Body of a ceiling-hung delta robot; 150 a year. Datum: centre at shoulder height, z up, x outward in each arm's plane, repeated every 120°.

- Frame: M16 at (272.4, −65), z 170.
- Drum on z 170: 150 spigot, six M6 on 166, first on x.
- Fourth drive from below, on z −8: 120 spigot, six M5 on 132, first at 30°.
- Shoulder axis along y at x 190. Reducer from −y, seated at y −51: 90 pilot, eight M5 on 109, first at 22.5°; 250 N m.
- Arm, 38 wide, swings from 52° up to past 95° down.
- From the shoulder axis (outward, up), on y −30: 16 mm stop posts at (−8.5, 71.5) and (−46.4, −55.1), 9 kN each, through the buffer that each carries; 5 mm pegs, which clock the buffers, at (2.1, 60.9) and (−31.4, −55.1); 8 mm gauge pin at (54, 0).
- Cables of 8, 6 and 4.5 mm to each motor.
- Rating plate: four 4 mm rivets, 125 × 107.

Three reducer seats, the frame pads and the fourth drive must hold their places to each other, so one piece carries them all. It is hollow and walled all round, and 150 a year pay for a pattern but not a die: sand-cast A356, hardened to T6 and then milled at its seats.

The body is a triangle with 10 mm walls. Each side runs on into a lug 70 mm thick and 146 high, which holds a reducer in a 130 mm square recess. The seat stands 3 mm proud of the recess floor, so the floor stays as cast. The post bosses are milled back to the seat's 120 mm circle, to let the reducer's flange in. Above each lug an I-shaped strut with a 14 mm web carries the load up to the 15 mm top plate. Pads and drum seat rise 4 mm above that plate, which stays as cast. The frame holes are 17.5 mm, which leaves their M16 bolts 1.5 mm, enough for a frame drilled to ±0.8 mm over the 485 mm between holes. Holes of 16.5 mm would leave only 0.5 mm, and such a frame could miss them by 0.3 mm.

The plate is notched back to 240 mm from the centre over each arm, which swings up into that space. Each stop post sits 32 mm deep in a 42 mm boss, because it is pushed sideways with 9 kN. Some 20 mm out from the lug, that presses the mouth of its hole with 9000 / (16 × 32) + 6 × 9000 × 36 / (16 × 32²) = 136 MPa. A356 yields at about 85 MPa as cast and at 165 MPa in T6, so the base must be hardened. The pockets, the post bosses and the plate's edge have 1.5° of draft.

CAD program (CadQuery, mm):

```python
"""Base."""

import math
import cadquery as cq

SHOULDER_R = 190
PITCH = {3: 0.5, 4: 0.7, 5: 0.8, 6: 1, 8: 1.25}
TAP_DRILL = {3: 2.5, 4: 3.3, 5: 4.2, 6: 5, 8: 6.8}
DRILL_POINT = 0.3  # times the diameter, 118 degrees
BOND = 0.2  # added to the diameter of a hole for a bonded post or a peg
LEAD_IN = 0.5
EDGE_BREAK = 0.5  # on the cut edges that a hand or a cable meets
DRUM_THREAD = 13
SIDE = 100  # centre to the triangle's sides, which run on as the lugs' motor faces
WALL = 10
BELLY_Z = -40
LUG_FACE, LUG_HALF, LUG_CORNER, LUG_EDGE = 30, 73, 8, 3
RAMP_FROM, RAMP_TO, RAMP_BLEND = 85, 120, 20
STRUT_END, STRUT_FLANGE, WEB = 254, 8, 14
POCKET_FROM = {"motor": 128, "arm": 140}
WINDOW_X, WINDOW_Z = (146, 232), (97, 133)
RECESS, RECESS_CORNER, RECESS_FLOOR = 130, 10, 48
SEAT, SEAT_D = 51, 120  # the reducer's seat
PLATE_Z, PLATE_T, PAD_Z, PAD_R, PAD_X = 151, 15, 170, 46, 255
NOTCH_X, NOTCH_SIDE, NOTCH_CORNER = 240, 24, 10  # the plate is cut back over each arm, which swings on into its upper buffer
LUG_MID = (SIDE + LUG_FACE) / 2
MOUNT_D, MOUNT_PCD = 17.5, 560  # three M16 to the ceiling frame, whose holes may lie 0.8 off their spacing
MOUNT_X = math.sqrt((MOUNT_PCD / 2) ** 2 - LUG_MID**2)
HOLLOW_END = SHOULDER_R - RECESS / 2 - WALL
CABLE_WAY_T, CABLE_WAY_Z, CABLE_WAY_CORNER = (58, 86), (-14, 46), 10  # from each recess into the hollow
DOME_R, DOME_Z, DOME_T = 80, -5, 12  # carries the fourth drive
DECK_Z, DECK_D, DECK_BORE, DECK_PCD = -8, 144, 120, 132
NECK_BORE, NECK_D, DRUM_PCD = 150, 198, 166
RIVET_D, RIVET_X, RIVET_Z = 4, (-40, 85), (-10, 97)  # holes for the rating plate
RIVET_DEPTH = 6
FILLET = 4
DRAFT = 1.5
BUFFER_PLACES = ((63, 90, 135), (65, -122, 180))
BUFFER_REACH = 12  # each buffer's post stands so far behind the centre of its round nose, which the arm strikes
BUFFER_CORE_AT = -3
PEG_D = 5
PEG_H = 6
POST_D = 16
POST_HOLE = 33
POST_BOSS = 42
POST_BOSS_H = 41
ZERO_PIN, ZERO_R = 8, 54  # a gauge pin through arm and lug sets the shoulder's zero, as the robot stands
GEAR = {"pilot": 90, "pcd": 109}


def polar(r, angle):
    return r * math.cos(math.radians(angle)), r * math.sin(math.radians(angle))


def circle_of(pcd, count, first=0):
    return [polar(pcd / 2, first + k * 360 / count) for k in range(count)]


def turned(point, angle):
    """A point of the plan, turned about the centre."""
    return polar(math.hypot(*point), math.degrees(math.atan2(point[1], point[0])) + angle)


def half_section(*points):
    """A section through (radius, z) points, revolved about Z."""
    return cq.Workplane("XZ").polyline(points).close().revolve(360, (0, 0, 0), (0, 1, 0))


def rounded(width, height, corner):
    return cq.Sketch().rect(width, height).vertices().fillet(corner)


def placed(tool, plane, points=((0, 0),)):
    """Copies of a tool at points of a plane."""
    return cq.Workplane(plane).pushPoints(list(points)).eachpoint(lambda place: tool.val().moved(place), True)


def turned_over(tool):
    return tool.rotate((0, 0, 0), (1, 0, 0), 180)


def about_centre(tool, angle):
    return tool.rotate((0, 0, 0), (0, 0, 1), angle)


def drilled_depth(d, thread):
    return thread + 3 * PITCH[d]


def drilled(d, depth):
    """A blind hole, down from z = 0, with the drill's point."""
    return half_section((0, 0), (d / 2, 0), (d / 2, -depth), (0, -depth - DRILL_POINT * d))


def tapped(d, thread):
    """A blind tapped hole, down from z = 0."""
    drill, depth = TAP_DRILL[d], drilled_depth(d, thread)
    return half_section((0, 0), (d / 2, 0), (d / 2, -thread), (drill / 2, -thread), (drill / 2, -depth), (0, -depth - DRILL_POINT * drill))


def bore(d, depth, both=False):
    """A fitting bore, down from z = 0, with a lead-in at its mouth or at both ends."""
    r, far = d / 2, LEAD_IN if both else 0
    foot = [(r, far - depth), (r + far, -depth)] if both else [(r, -depth)]
    return half_section((0, 0), (r + LEAD_IN, 0), (r, -LEAD_IN), *foot, (0, -depth))


def level(z):
    return cq.Plane(origin=(0, 0, z), xDir=(1, 0, 0), normal=(0, 0, 1))


def shoulder_plane(along):
    """Square to a shoulder axis, so far toward its motor: x outward, y up."""
    return cq.Plane(origin=(SHOULDER_R, -along, 0), xDir=(1, 0, 0), normal=(0, -1, 0))


def side_meets(side, along):
    """How far out the next side of a triangle crosses a plane that lies so far along a shoulder axis."""
    return (side + along / 2) / math.cos(math.radians(30))


def pinwheel(*points):
    return [turned(p, a) for a in (0, 120, 240) for p in points]


def notch_outline(z, grown=0):
    middle = PAD_R - grown
    return cq.Workplane("XY", origin=(NOTCH_X + middle, -NOTCH_SIDE + middle, z)).placeSketch(
        rounded(2 * PAD_R, 2 * PAD_R, NOTCH_CORNER + grown))


def plate_notch():
    """The notch in the plate's edge over one arm, drafted like that edge."""
    return notch_outline(PLATE_Z).extrude(2 * PLATE_T, taper=-DRAFT)


def base_lug():
    end = SHOULDER_R + LUG_HALF
    return (
        cq.Workplane("XZ", origin=(0, -LUG_FACE, 0))
        .polyline([(RAMP_FROM - RAMP_BLEND, BELLY_Z), (RAMP_FROM, BELLY_Z), (RAMP_TO, -LUG_HALF), (end, -LUG_HALF), (end, LUG_HALF),
                   (RAMP_FROM - RAMP_BLEND, LUG_HALF)])
        .close()
        .extrude(SIDE - LUG_FACE)
        .edges("|Y and >X").fillet(LUG_CORNER)
        .edges("|Y").filter(lambda edge: RAMP_FROM - 1 < edge.Center().x < RAMP_TO + 1).fillet(RAMP_BLEND)
        .faces("|Y").edges("not <X").fillet(LUG_EDGE)
    )


def base_hollow():
    """The room inside the triangle, round the dome and down into the lugs' roots."""
    inner = SIDE - WALL
    dome = cq.Workplane(level(DOME_Z + DOME_T)).circle(DOME_R + DOME_T).extrude(-LUG_HALF)
    return (
        cq.Workplane(level(BELLY_Z + WALL))
        .polyline(pinwheel((HOLLOW_END, -inner), (HOLLOW_END, 2 * inner - HOLLOW_END * math.sqrt(3))))
        .close()
        .extrude(PLATE_Z - BELLY_Z - WALL)
        .edges("|Z").fillet(2 * FILLET)
        .faces("|Z").edges().fillet(FILLET)
        .cut(dome)
    )


def cast_pocket(plane, width, height, corner, depth):
    """A drafted pocket with a round foot, sunk behind a plane."""
    pocket = (
        cq.Workplane("XY")
        .placeSketch(rounded(width, height, corner))
        .extrude(depth, taper=DRAFT)
        .faces(">Z").edges().fillet(FILLET - 1)
    )
    return placed(turned_over(pocket), plane)


POST_HOLES, PEG_HOLES = (
    [tuple(a + b for a, b in zip(polar(r, angle), polar(x, push))) for r, angle, push in BUFFER_PLACES]
    for x in (BUFFER_REACH, BUFFER_CORE_AT)
)


def post_boss():
    """From the lug's face inward; it draws toward the arm from the strut's web, and toward the motor from the recess's floor."""
    r, slope, floor, web = POST_BOSS / 2, math.tan(math.radians(DRAFT)), RECESS_FLOOR - LUG_FACE, LUG_MID - WEB / 2 - LUG_FACE
    return half_section((0, 0), (r - floor * slope, 0), (r, floor), (r, web), (r - (POST_BOSS_H - web) * slope, POST_BOSS_H), (0, POST_BOSS_H))


def lug_pockets():
    """What is cast hollow in one lug: the reducer's recess, the cable way, and the strut's two pockets with their window; a boss stays round each stop post."""
    low, high, end = LUG_HALF + 1, PLATE_Z - FILLET - 1, STRUT_END - STRUT_FLANGE
    pockets = cast_pocket(shoulder_plane(SIDE), RECESS, RECESS, RECESS_CORNER, SIDE - RECESS_FLOOR)
    pockets = pockets.cut(cq.Workplane(shoulder_plane(SEAT)).circle(SEAT_D / 2).extrude(RECESS_FLOOR - SEAT))
    for start, along, way in ((POCKET_FROM["motor"], SIDE, -1), (POCKET_FROM["arm"], LUG_FACE, 1)):
        mouth = cq.Plane(origin=((start + end) / 2, -along, (low + high) / 2), xDir=(1, 0, 0), normal=(0, way, 0))
        pockets = pockets.union(cast_pocket(mouth, end - start, high - low, 6, (SIDE - LUG_FACE - WEB) / 2))
    window = (
        cq.Workplane("XZ", origin=(sum(WINDOW_X) / 2, -LUG_MID, sum(WINDOW_Z) / 2))
        .placeSketch(rounded(WINDOW_X[1] - WINDOW_X[0], WINDOW_Z[1] - WINDOW_Z[0], 8))
        .extrude(WEB, both=True)
    )
    cable_way = (
        cq.Workplane("YZ", origin=(HOLLOW_END + WALL / 2, -sum(CABLE_WAY_T) / 2, sum(CABLE_WAY_Z) / 2))
        .placeSketch(rounded(CABLE_WAY_T[1] - CABLE_WAY_T[0], CABLE_WAY_Z[1] - CABLE_WAY_Z[0], CABLE_WAY_CORNER))
        .extrude(WALL, both=True)
    )
    return pockets.union(window).union(cable_way).cut(placed(post_boss(), shoulder_plane(LUG_FACE), POST_HOLES))


def base_casting():
    """The base with its cast hollows, before the holes go in."""
    body = (
        cq.Workplane(level(BELLY_Z))
        .polyline(pinwheel((STRUT_END, -SIDE), (STRUT_END, -LUG_FACE), (side_meets(SIDE, LUG_FACE), -LUG_FACE)))
        .close()
        .extrude(PLATE_Z - BELLY_Z)
        .edges("|Z").fillet(FILLET + 1)
    )
    plate = (
        cq.Workplane(level(PLATE_Z))
        .polyline(pinwheel((PAD_X, -LUG_MID)))
        .close()
        .offset2D(PAD_R)
        .extrude(PLATE_T, taper=DRAFT)
    )
    body = body.union(plate)
    underside = body.faces("|Z").filter(lambda face: abs(face.Center().z - PLATE_Z) < 1).val()
    body = body.newObject(underside.innerWires()[0].Edges()).fillet(FILLET)
    seats = (
        cq.Workplane(level(PLATE_Z + PLATE_T))
        .circle(NECK_D / 2)
        .pushPoints(pinwheel((PAD_X, -LUG_MID)))
        .circle(PAD_R - 1)
        .extrude(PAD_Z - PLATE_Z - PLATE_T, taper=DRAFT)
    )
    body = body.union(seats)
    body = body.edges("%CIRCLE").filter(lambda edge: abs(edge.radius() - NECK_D / 2) < 0.01).fillet(3)
    lug, pockets, notch = base_lug(), lug_pockets(), plate_notch()
    for angle in (0, 120, 240):
        body = body.union(about_centre(lug, angle))
    for angle in (0, 120, 240):
        body = body.cut(about_centre(pockets, angle)).cut(about_centre(notch, angle))
    dome = half_section((0, -LUG_HALF), (DOME_R, -LUG_HALF), (DOME_R, BELLY_Z), (DOME_R - 1, DOME_Z - 3), (DOME_R - 4, DOME_Z), (DECK_D / 2 + 3, DOME_Z),
                        (DECK_D / 2, DECK_Z), (0, DECK_Z))
    return body.cut(base_hollow()).cut(dome)


REDUCER_HOLES = circle_of(GEAR["pcd"], 8, 22.5)
MOUNT_HOLES = pinwheel((MOUNT_X, -LUG_MID))
DRUM_HOLES = circle_of(DRUM_PCD, 6)
DECK_HOLES = circle_of(DECK_PCD, 6, 30)
RIVET_HOLES = [(x, z) for x in RIVET_X for z in RIVET_Z]
PAD_TAPER = (PAD_Z - PLATE_Z - PLATE_T) * math.tan(math.radians(DRAFT))
NOTCH_TAPER = (PAD_Z - PLATE_Z) * math.tan(math.radians(DRAFT))
TOP_SEATS = [(0, 0, NECK_D / 2 - PAD_TAPER), *[(x, y, PAD_R - 1 - PAD_TAPER) for x, y in pinwheel((PAD_X, -LUG_MID))]]  # the drum's seat and the three pads


def rim_break(r):
    """What a chamfer takes off the rim of a round seat on z = 0."""
    return half_section((r - 2 * EDGE_BREAK, EDGE_BREAK), (r + EDGE_BREAK, -2 * EDGE_BREAK), (r + EDGE_BREAK, EDGE_BREAK))


def notch_break():
    """What a chamfer takes off a pad where the notch passes it."""
    return notch_outline(PAD_Z - 2 * EDGE_BREAK, NOTCH_TAPER - EDGE_BREAK).extrude(3 * EDGE_BREAK, taper=-45)


def lug_holes():
    """What is machined out of one lug: the reducer's seat and holes, and the holes for the buffers' posts and pegs."""
    seat, face, through = shoulder_plane(SEAT), shoulder_plane(LUG_FACE), SEAT - LUG_FACE
    return (
        cq.Workplane(seat).circle(SEAT_D / 2).extrude(POST_BOSS_H)
        .union(placed(bore(GEAR["pilot"], through), seat))
        .union(cq.Workplane(seat).pushPoints(REDUCER_HOLES).circle(5 / 2).extrude(-through))
        .union(cq.Workplane(seat).center(ZERO_R, 0).circle(ZERO_PIN / 2).extrude(-through))
        .union(placed(turned_over(drilled(POST_D, POST_HOLE)), face, POST_HOLES))
        .union(placed(turned_over(bore(POST_D + BOND, POST_HOLE)), face, POST_HOLES))
        .union(placed(turned_over(drilled(PEG_D + BOND, PEG_H + 1)), face, PEG_HOLES))
    )


base = base_casting()
for x, y, r in TOP_SEATS:
    base = base.cut(rim_break(r).translate((x, y, PAD_Z)))
notch_chip, holes = notch_break(), lug_holes()
for angle in (0, 120, 240):
    base = base.cut(about_centre(notch_chip, angle)).cut(about_centre(holes, angle))

top, deck = level(PAD_Z), level(DECK_Z)
base = (
    base
    .cut(placed(bore(NECK_BORE, PAD_Z - PLATE_Z), top))
    .cut(placed(tapped(6, DRUM_THREAD), top, DRUM_HOLES))
    .cut(placed(bore(MOUNT_D, PAD_Z - PLATE_Z, both=True), top, MOUNT_HOLES))
    .cut(placed(turned_over(bore(DECK_BORE, DOME_Z + DOME_T - DECK_Z)), deck))
    .cut(cq.Workplane(deck).pushPoints(DECK_HOLES).circle(5 / 2).extrude(DOME_Z + DOME_T - DECK_Z))
)
rivet_plane = cq.Plane(origin=(0, -SIDE, 0), xDir=(1, 0, 0), normal=(0, -1, 0))
base = base.cut(about_centre(placed(drilled(RIVET_D, RIVET_DEPTH), rivet_plane, RIVET_HOLES), 120))

result = base
```
